A drone's camera module tilts in a holder made of two identical halves, closed round it and glued to it. Design the half; we need 200,000 a year.

Datum: where the tilt axis crosses the line of sight.

- Module: 6.4 mm square, 2.8 deep, centred 0.6 ahead. Its 5.6 mm lens reaches 7.1 ahead, and a 5 mm wide ribbon leaves the back.
- Two cheeks, inner faces 6.3 mm either side, 1.3 thick, have 3.2 mm round seats on the axis, open above so that the holder drops in. The top shell's fingers then close them, 1.6 above the axis.
- A foam pad, 2 mm thick, lies on the floor 6.9 below. Squeezed by about 30%, it holds the angle.
- Level stop: two ribs, tops 1.4 below the axis, 6.6 to 8.2 behind it and 4.9 to 5.85 either side.
- Down stop, at about 30°: the floor, which ends 4 ahead.

Tilting is by fingertip. The tools have no slides.

Splitting the holder through its axles lets a plain two-part tool form everything, in ABS.

The body is a barrel of 5.5 mm radius lying along the tilt axis. It squeezes the pad by 0.6 mm, or 30%, at every angle. Half-round stubs of 3.0 mm reach 2 mm past each end, through the cheeks.

Inside, a wall with a square pocket keys the module with 0.05 mm of play a side, and a shoulder stops it in front. Two ribs back it up, and a slit, 5.4 mm wide and 0.4 mm deep in each half, lets the ribbon out. It runs from the module through the ribs, which stand only 4.0 mm apart and meet at the split: uncut, they would pinch the 5 mm ribbon by 0.5 mm a side.

A snout of 3.9 mm radius shields the lens to 7.4 mm. Its lower lip lands on the floor at about 30°. Two lugs behind, 1.4 mm thick, rest on the ribs when the camera is level.

One lug carries a 1.3 mm peg, the other a hexagonal hole 1.22 mm across its flats. Turned over, the same half fits itself.

The model, in CadQuery:

```python
"""Camera holder. One of two like halves; x is the line of sight, the axles lie along y."""

import math
import cadquery as cq

WALL, SMALL_WALL, RIB = 1.0, 1.15, 0.95  # the barrel; the ribs behind the sensor; the shoulder in front of it
DRAFT = 0.6
PEG_D = 1.3
PEG_CRUSH = 0.08
BARREL_R = 5.5
BARREL_Y = 6.0
SNOUT_R = 3.9
SNOUT_L = 7.4
STUB_D = 3.0
STUB_L = 2.0
LUG_X = 8.2
LUG_Y = 4.3
LUG_W = 3.2
LUG_H = 1.4
LENS_D, SENSOR, SENSOR_X, SENSOR_PLAY = 5.6, (2.8, 6.4, 6.4), 0.6, 0.05
SIDES = (1, -1)
ABOVE = 40.0  # a height clear of everything


def tan(angle):
    return math.tan(math.radians(angle))


def rib(x0, x1, y0, y1, root, tip, angle=DRAFT):
    """A block from height root to tip that narrows toward the tip, and has the given size at the tip."""
    growth = 2 * abs(tip - root) * tan(angle)
    return (
        cq.Workplane("XY", origin=((x0 + x1) / 2, (y0 + y1) / 2, root))
        .rect(abs(x1 - x0) + growth, abs(y1 - y0) + growth)
        .extrude(tip - root, taper=angle)
    )


def peg(x, y, length):
    return cq.Workplane("XY", origin=(x, y, 0)).circle(PEG_D / 2).extrude(-length).faces("<Z").chamfer(0.2)


def peg_socket(x, y, depth):
    """A hexagonal hole, whose flats the round peg crushes."""
    return (
        cq.Workplane("XY", origin=(x, y, 0))
        .transformed(rotate=(0, 0, 30))
        .polygon(6, 2 * (PEG_D - PEG_CRUSH) / math.sqrt(3))
        .extrude(depth)
    )


def block(x0, x1, y0, y1, z0, z1):
    return cq.Workplane("XY", origin=(x0, y0, z0)).box(x1 - x0, y1 - y0, z1 - z0, centered=False)


def holder_room():
    """The barrel's hollow with two ribs behind the sensor, a wall whose square pocket keys the sensor and stops it in front, the lens's seat and the ribbon's slit, which runs on through the two ribs"""
    behind = SENSOR_X - SENSOR[0] / 2 - SENSOR_PLAY
    ahead = SENSOR_X + SENSOR[0] / 2 + SENSOR_PLAY
    half = SENSOR[1] / 2 + SENSOR_PLAY
    room = (
        cq.Workplane("XZ")
        .circle(BARREL_R - WALL)
        .extrude(BARREL_Y, both=True)
        .intersect(rib(-BARREL_R, BARREL_R, 1.2 - BARREL_Y, BARREL_Y - 1.2, 0, BARREL_R))
    )
    for s in SIDES:
        room = room.cut(rib(behind - SMALL_WALL, behind, s * 2.0, s * BARREL_Y, BARREL_R, 0))
    room = room.cut(rib(ahead - 0.8, ahead + RIB, -BARREL_Y, BARREL_Y, BARREL_R, 0))
    key = rib(0, ahead, -half, half, 0, half)
    seat = (
        cq.Workplane("YZ")
        .circle((LENS_D + SENSOR_PLAY) / 2)
        .extrude(SNOUT_L + 2)
        .intersect(block(0, ABOVE, -BARREL_Y, BARREL_Y, 0, BARREL_R))
    )
    slit = block(-LUG_X - 2, behind + 0.1, LUG_W / 2 - LUG_Y, LUG_Y - LUG_W / 2, 0, 0.4)
    return room.union(key).union(seat).union(slit)


barrel = (
    cq.Workplane("XZ")
    .circle(BARREL_R)
    .extrude(BARREL_Y, both=True)
    .intersect(rib(-BARREL_R - 1, BARREL_R + 1, -BARREL_Y + 0.1, BARREL_Y - 0.1, 0, BARREL_R))
)
snout = cq.Workplane("YZ").circle(SNOUT_R).extrude(SNOUT_L).faces(">X").chamfer(0.4)
stubs = cq.Workplane("XZ").circle(STUB_D / 2).extrude(BARREL_Y + STUB_L, both=True)
half = barrel.union(snout).union(stubs).intersect(block(-ABOVE, ABOVE, -ABOVE, ABOVE, 0, ABOVE))

# Two lugs behind carry a peg and its hole, and stop the holder level
for s in SIDES:
    half = half.union(block(-LUG_X, -BARREL_R + 0.8, s * LUG_Y - LUG_W / 2, s * LUG_Y + LUG_W / 2, 0, LUG_H))

result = (
    half.cut(holder_room())
    .union(peg(-LUG_X + 1.6, LUG_Y, LUG_H - 0.1))
    .cut(peg_socket(-LUG_X + 1.6, -LUG_Y, LUG_H))
)
```
